Design a stiffener for the front edge of a storage shelf. The shelf is 3 mm steel, 1,580 long. Bracket arms hold it from below at 7, 830 and 1,570 from its left end, but they stop 25 behind the front edge.

Racks of 5 kg stand every 190 along the shelf, close to the front, and each puts 40 N on this edge. A robot sets them down, so the edge may sag 2 mm at most. Racks are lifted a little and drawn out low over it, so nothing may rise above the shelf. Underneath, 114 is free above the tubes of the next tier as they are lifted. 200 a year, indoors.

All the height has to go below the shelf. A flat bar on edge, 25 x 3, gives it with a single saw cut to 1,580 and no machining. It is welded under the shelf, flush with the front edge, and coated with it.

The longest span is 823 and carries about 213 N: 174 N from the racks, and 39 N from the bar's own weight and the shelf's share on this edge. Taking the bar alone, the sag is 5 x 213 x 823³ / (384 x 210,000 x 3,906) = 1.9 mm, and the stress 21.9 N m / 312 mm³ = 70 MPa. A bar 20 high would sag 3.7 mm and miss the limit. The welded shelf adds stiffness that I do not count. The bar takes 25 of the 114 free below.

The model, in build123d:

```python
"""Shelf lip. The shelf's top is z = 0, its front edge y = 555, and its left end, seen from behind, x = 60."""

from build123d import *

BAY_L = 1700
STORE_D = 600
SKIN = 1.5
TUBE = 40
FRAME_Y = 32
STORE_Y = STORE_D - 2 * SKIN
UPRIGHT_D = 60
SHELF_T = 3
SHELF_X = 60
SHELF_Y = (FRAME_Y + TUBE + UPRIGHT_D, STORE_Y - TUBE - 2)
SHELF_LIP_H = 25


def block(x0, x1, y0, y1, z0, z1, mode=Mode.ADD):
    with Locations((x0, y0, z0)):
        Box(x1 - x0, y1 - y0, z1 - z0, align=Align.MIN, mode=mode)


with BuildPart() as lip:
    block(SHELF_X, BAY_L - SHELF_X, SHELF_Y[1] - SHELF_T, SHELF_Y[1], -SHELF_T - SHELF_LIP_H, -SHELF_T)

result = lip.part
```
